One press of a finger, 10 N at most, must free the lever of a drive tray, and the same piece has to catch the lever again when it is pushed shut. From its 2.5 mm pin, x along the front and y forwards, the lever's tongue (9 mm high) arrives from the front with its tip at x 1.1 and rests with its front face at y 11.75, pulling forwards with up to 12 N in a shock. A cap's inner face at y 14.1, beyond x 20.3, stops the piece outwards; its window runs from x -1 to 19.3, 12.5 mm high, with the outer face at y 15.5. A coil spring of 4 mm, wire 0.4 mm, pushes forwards at x 14.7, and a boss at y 1.1 near x 19 ends the press. The housing is 20.6 mm high inside; any plastic must be V-0; 200,000 a year.

A rocker on the pin does both jobs in one PC-ABS V0 moulding. The catch lies straight ahead of the pin, from x -0.3, so the 12 N pull has almost no arm and cannot turn it open. It overlaps the tongue by 1.4 mm. In front of it a ramp at about 29° to the tongue's path lets the closing lever push it aside.

A press turns the button 12° until its heel meets the boss. The catch then moves 2.5 mm, 1 mm more than it needs. The finger dish, 12 mm from the pin, travels 2.8 mm.

The hub is 20.1 mm high to guide the button in the housing, and a tapered spigot centres the spring. Both sides are hollowed to a 1.6 mm web for even walls. The mould parts at that web, and a slide forms the face, so no parting line crosses the dish.

The part in FreeCAD (millimetres):

```python
"""Button."""

import math

import FreeCAD as App
import Part
from FreeCAD import Vector

DRAFT = 0.6
WALL = 1.7
PLAY = 0.3
BEZEL_Z = 12
ROOM_Z = BEZEL_Z - WALL
FACE_Y = 23.5
CAP_WALL = 1.4
BUTTON = (25.7, 8)
BUTTON_Z = 6
BUTTON_HEEL = (18.3, 5)
BUTTON_END = 18.5
DISH_X = 12
CATCH_X, CATCH_Y, CATCH_GRIP = -0.3, 11.8, 1.4
AXLE_BORE = 2.7
HUB_R = 2.8
SPRING_X = 40.4
SPIGOT_D = 2.8
SPIGOT_L = 2.5


def drafted(corners, height, draft, sharp=False):
    """Solid on a counterclockwise outline of (x, y[, radius]) that narrows by the draft angle.

    Inner corners without a radius open into a cone, unless sharp.
    """
    points = [Vector(c[0], c[1], 0) for c in corners]
    inset = abs(height) * math.tan(math.radians(draft))
    faces = []
    bends = []  # for each corner, (start, middle, end, radius) at the base and at the far end
    for i, corner in enumerate(corners):
        point = points[i]
        before = (point - points[i - 1]).normalize()
        after = (points[(i + 1) % len(points)] - point).normalize()
        side = math.copysign(1, before.cross(after).z)  # 1 for outer corners, -1 for inner ones
        angle = before.getAngle(after)
        bisector = Vector(-before.y - after.y, before.x + after.x, 0)
        inward = bisector * (1 / (1 + before.dot(after)))
        bisector.normalize()

        radius = corner[2] if len(corner) == 3 else 0
        far_radius = 0 if sharp and not radius else max(radius - side * inset, 0)
        center = point + inward * (side * radius)
        levels = []
        for shift, r, z in ((0, radius, 0), (inset, far_radius, height)):
            tip = point + inward * shift + Vector(0, 0, z)
            reach = r * math.tan(angle / 2)
            middle = tip + inward * (side * r) - bisector * (side * r)
            levels.append((tip - before * reach, middle, tip + after * reach, r))
        bends.append(levels)
        if far_radius > 0:
            slope = Part.LineSegment(levels[0][0], levels[1][0]).toShape()
            faces.append(slope.revolve(center, Vector(0, 0, side), math.degrees(angle)))

    for i, (base, far) in enumerate(bends):
        last_base, last_far = bends[i - 1]
        faces.append(Part.Face(Part.makePolygon([last_base[2], base[0], far[0], last_far[2], last_base[2]])))

    for level in (0, 1):
        edges = []
        for i, bend in enumerate(bends):
            start, middle, end, r = bend[level]
            edges.append(Part.LineSegment(bends[i - 1][level][2], start).toShape())
            if r > 0:
                edges.append(Part.Arc(start, middle, end).toShape())
        faces.append(Part.Face(Part.Wire(edges)))
    return Part.Solid(Part.Shell(faces))


face, back, stem = FACE_Y - BUTTON[1], BUTTON_HEEL[1], CATCH_X + CATCH_GRIP + PLAY
shoulder = face - CAP_WALL  # it rests against the cap
plan = [(-0.8, 0), (2, 0), (7, back, 1), BUTTON_HEEL, (BUTTON_END + 3, face - 3, 1), (BUTTON_END + 3, shoulder), (BUTTON_END + 1.2, shoulder),
        (BUTTON_END, face), (stem, face), (CATCH_X, CATCH_Y + 0.6), (CATCH_X, CATCH_Y), (stem, CATCH_Y), (stem, 8.5, 1), (-0.8, 4, 1)]
hollow = [(stem + WALL, 8, 1), (0.7, 3.6, 0.4), (2.3, 2.7, 0.5), (6.2, back + WALL, 1), (17.2, back + WALL, 0.8), (19.2, 11.8, 1),
          (17.6, face - WALL, 1), (stem + WALL, face - WALL, 0.8)]

# the lower half keeps its inner corners sharp
lower = drafted(plan, -BUTTON_Z, DRAFT, sharp=True)
button = drafted(plan, BUTTON_Z, DRAFT).fuse(lower)

for way in (1, -1):
    pocket = drafted(hollow, way * BUTTON_Z, -DRAFT).translated(Vector(0, 0, way * 0.8))
    button = button.cut(pocket)

hub_l = ROOM_Z - 0.25
hub_end_r = HUB_R - hub_l * math.tan(math.radians(DRAFT))
for way in (1, -1):
    button = button.fuse(Part.makeCone(HUB_R, hub_end_r, hub_l, Vector(0, 0, 0), Vector(0, 0, way)))
for way in (1, -1):
    bore = Part.makeCone(AXLE_BORE / 2, AXLE_BORE / 2 + 0.1, ROOM_Z, Vector(0, 0, 0), Vector(0, 0, way))
    button = button.cut(bore)

spigot = Part.makeCone(SPIGOT_D / 2, SPIGOT_D / 2 - 0.2, SPIGOT_L,
                       Vector(SPRING_X - BUTTON[0], back + 0.5, 0), Vector(0, -1, 0))
button = button.fuse(spigot)

# finger dish
button = button.cut(Part.makeSphere(20, Vector(DISH_X, face + 19.4, 0)))

result = button.removeSplitter()
Part.show(result)
```
